Two of these close the ends of a servo motor's magnet rotor and give up metal when it is balanced. The plate grips a steel shaft ground to 22.06 mm and lies against the rotor's sheet pack, from which four pegs, 1.5 mm across and 0.25 high, stand out on a 35 mm circle, a quarter turn apart. Magnets glued round the pack reach 45.6 mm in diameter, and their field must not be short-circuited. Everything turns at 3000 rpm inside a 47 mm bore, at up to 100 °C. The yearly need is 100,000.

Steel beside the magnets would short their field. Aluminium would work magnetically, but it is light, so balancing would need more room. Brass C260 is non-magnetic and heavy: 3 mm thick, a plate weighs about 28 g.

It is blanked from strip and the bore is then reamed to 22.00, because the fit matters. That is 0.06 tight on the shaft. At 100 °C brass outgrows steel by about 0.014 over this diameter, so most of the grip stays. Warmed by 230 °C the bore opens by 0.10, enough to pass over the seat. A 0.3 chamfer leads it on.

The outside is 44 mm. It covers most of the magnets' ends and keeps 1.5 mm from the bore. Eight 3 mm holes on the 35 circle swallow the pegs, so the plate lies flat on the pack in any of eight positions.

CAD program (build123d, mm):

```python
"""Balance plate."""

from build123d import *

LEAD_IN = 0.3
POLES = 8
BALANCE_D, BALANCE_BORE, BALANCE_T, BALANCE_CIRCLE, BALANCE_HOLE = 44, 22, 3, 35, 3

with BuildPart() as plate:
    with BuildSketch():
        Circle(BALANCE_D / 2)
    extrude(amount=BALANCE_T)
    with Locations((0, 0, BALANCE_T)):
        CounterSinkHole(BALANCE_BORE / 2, BALANCE_BORE / 2 + LEAD_IN, counter_sink_angle=90)
    with PolarLocations(BALANCE_CIRCLE / 2, POLES):
        Hole(BALANCE_HOLE / 2)

result = plate.part
```
